Inside the robot's forearm the torch cable must be kept apart from the wrist motors' leads, which twist round it as the forearm rolls ±190°. Design the tube between them.

Datum is the shoulder in a bush fixed to the elbow. The bush's bore is 28.95 mm and 22 long, and its wall can be tapped anywhere along that length. At the far end, the rolling fork has a 29.4 mm bore that starts 424 from the datum and ends on a shoulder at 437. Around the tube, the narrowest hole is 50 mm and has to leave room for a 7 mm bundle of leads.

The cable's end fitting, 22 mm across, is drawn through when the torch is changed. The forearm is aluminium and gets warm. 500 tubes a year.

One end is held and the other turns in a dry bore, with cables rubbing inside and out. Acetal slides well on both and needs no grease. Stock tube of 30 × 26 mm leaves 2 mm all round the 22 mm fitting and (50 − 30) / 2 = 10 mm outside for the 7 mm leads.

Only the ends need to be true, so the tube is sawn and turned to 29 mm there: 24 mm long at the elbow, a light press in the 28.95 bore, and 12 mm long at the fork, with 0.4 mm of play for turning.

The length is 432 mm. That puts 8 mm of tube in the fork's bore and leaves 5 mm to its shoulder. The 30 mm body would touch first: it ends at 432 − 12 = 420 mm, 4 mm short of the bore's 29.4 mm mouth. Acetal grows about 0.038 mm per kelvin more than aluminium over this length, so 4 mm is enough for 105 K.

A 4.2 mm hole, 16 mm from the held end, takes a set screw from the bush, which stops the tube from turning or creeping.

CAD program (CadQuery, mm):

```python
"""Guide tube."""

import cadquery as cq

BARREL_REAR = 42
MOTOR_BOX = (478, 603)
GUIDE_D = 30
GUIDE_END_D = 29
GUIDE_BORE = 26
GUIDE_PIN = 58  # a set screw pins the tube in the bush
GUIDE_ROOM, GUIDE_ENDS = 5, (24, 12)  # gap from the tube's end to the shoulder in the fork's bore, and the lengths of the turned ends
GUIDE_LENGTH = MOTOR_BOX[0] + 1 - GUIDE_ROOM - BARREL_REAR

blank = (
    cq.Workplane("XY")
    .circle(GUIDE_END_D / 2)
    .extrude(GUIDE_ENDS[0])
    .faces(">Z")
    .workplane()
    .circle(GUIDE_D / 2)
    .extrude(GUIDE_LENGTH - sum(GUIDE_ENDS))
    .faces(">Z")
    .workplane()
    .circle(GUIDE_END_D / 2)
    .extrude(GUIDE_ENDS[1])
    .faces(">Z")
    .workplane()
    .hole(GUIDE_BORE)
    .faces("<Z or >Z")
    .edges()
    .chamfer(0.4)
)

pin_hole = (
    cq.Workplane("YZ", origin=(0, 0, GUIDE_PIN - BARREL_REAR))
    .circle(4.2 / 2)
    .extrude(GUIDE_D)
)

result = blank.cut(pin_hole)
```
